Two short strips above a toy robot's display and two below it close the frame of its face, which makes 80,000 a year. Take the face's centre as datum and count depth forward from the head's frame: the strip at the upper right of the drawing has the 16 mm from the centre line to the corner piece, a carrier plate behind it ends at 7.8 mm depth with a 4.8 mm hole at 8 mm across and 18.3 mm up, and the corner's surface, which it must continue, tops out at 24 mm up and 17.4 mm depth with a 6 mm round between. The display's bezel reaches 15.75 mm up with its back at 16.0 mm depth, and its posts reach 15.1 mm up; the other three places are this one shifted by 16 mm or turned by half a turn.

Four places, one mould: that works if the strip is the same from both ends. The face is straight over these 16 mm, so I give the strip one constant section, 15.8 mm long, and set its stud in the middle, at 8 mm across. It then fits above or below, left or right, with 0.2 mm seams, and nobody can mix them up in assembly.

The section follows the corner's surface, with a 1.7 mm wall on top and about 2.8 mm in front. Towards the display it stops at 15.2 mm up, just clear of the bezel's posts. Only about half a millimetre lies under the bezel, so the stud does the holding.

That stud is slit, with a 4.9 mm bead that springs into the carrier's 4.8 mm hole. Its 6 mm boss runs forward into the front wall.

The material is ABS, injection moulded in its final colour. The strip is open to the rear, and the stud points the same way, so the mould needs no slide. Only the stud's bead is undercut, by 0.1 mm a side: the core of its bore and slit must draw back first, so that the halves can spring in as the strip is pushed off.

The model, in FreeCAD:

```python
"""Brow."""

import math
import FreeCAD as App
import Part
from FreeCAD import Vector

BEAM = 7.8
RECESS = 0.5
SLIT = 1.2
STUD_D, STUD_BEAD, STUD_ROOT, STUD_L, STUD_BORE, STUD_BOSS = 4.7, 4.9, 5.2, 3.8, 2.6, 6  # its halves spring into a hole
WALL = 1.6
DRAFT = 0.7
SLOPE = math.tan(math.radians(DRAFT))
HEAD_H = 48
FACE_SEAM = 8
FACE_D = 17.4
FACE_R = 6
BEZEL_H = 31.5
BEZEL_BACK = 16
BROW_W = 16
BROW_STUD = (8, 18.3)


def turned(*points):
    """A solid of revolution about z, from (radius, z) points."""
    corners = [Vector(r, 0, z) for r, z in points]
    profile = Part.Face(Part.makePolygon(corners + corners[:1]))
    return profile.revolve(Vector(0, 0, 0), Vector(0, 0, 1), 360)


def bar(x0, x1, *points):
    """A solid from x0 to x1, from the (y, z) points of its section."""
    corners = [Vector(x0, y, z) for y, z in points]
    return Part.Face(Part.makePolygon(corners + corners[:1])).extrude(Vector(x1 - x0, 0, 0))


def stud(rise):
    """A slit stud with a bead near its tip, below z = 0, under a boss that rises so far."""
    r, bead, boss, bore = STUD_D / 2, STUD_BEAD / 2, STUD_BOSS / 2, STUD_BORE / 2
    top = [(boss, 0), (boss + SLOPE * rise, rise), (bore - SLOPE * rise, rise)]
    shank = [(r - 0.2, -STUD_L), (bead, 0.6 - STUD_L), (bead, 1.1 - STUD_L), (r, 1.7 - STUD_L), (r, -RECESS), (STUD_ROOT / 2, 0)]
    solid = turned((bore + SLOPE * STUD_L, -STUD_L), *shank, *top)
    wide = (SLIT + 0.1) / 2
    narrow = wide - SLOPE * STUD_L
    slit = bar(-STUD_BOSS, STUD_BOSS, (-wide, -STUD_L), (wide, -STUD_L), (narrow, 0), (-narrow, 0))
    return solid.cut(slit)


def face_form(x0, x1, y0, inset, back=0):
    """The rounded front of the head, so far inside its surface, between x0 and x1 and above y0."""
    top = FACE_D if not inset else BEZEL_BACK - inset * 0.9
    side = HEAD_H / 2 - inset
    r = FACE_R - inset
    lean = math.radians(DRAFT)
    # centre of the rounding, which touches the drafted wall and the front
    cz = top - r
    cy = side - SLOPE * (cz - back) - r / math.cos(lean)

    def on_arc(angle):
        return Vector(x0, cy + r * math.cos(angle), cz + r * math.sin(angle))

    start, middle, end = on_arc(lean), on_arc((lean + math.pi / 2) / 2), Vector(x0, cy, top)
    low, foot, high = Vector(x0, y0, back), Vector(x0, side, back), Vector(x0, y0, top)
    outline = Part.Wire([
        Part.LineSegment(low, foot).toShape(),
        Part.LineSegment(foot, start).toShape(),
        Part.Arc(start, middle, end).toShape(),
        Part.LineSegment(end, high).toShape(),
        Part.LineSegment(high, low).toShape(),
    ])
    return Part.Face(outline).extrude(Vector(x1 - x0, 0, 0))


def face_ring(x0, x1, y0):
    ring = face_form(x0, x1, y0, 0, FACE_SEAM).cut(face_form(x0, x1, y0, WALL))
    front = FACE_D + 1
    edge = (BEZEL_H + 0.3) / 2
    window = bar(x0 - 1, x1 + 1, (0, BEZEL_BACK), (edge - SLOPE * (front - BEZEL_BACK), BEZEL_BACK), (edge, front), (0, front))
    return ring.cut(window)


def face_segment(x0, x1, y0, stud_at):
    boss = stud(FACE_D - BEAM).translated(Vector(*stud_at, BEAM))
    boss = boss.common(face_form(x0, x1, y0, WALL / 2))
    return boss.fuse(face_ring(x0, x1, y0)).removeSplitter()


def make_brow():
    return face_segment(0.1, BROW_W - 0.1, 15.2, BROW_STUD)


result = make_brow()
Part.show(result)
```
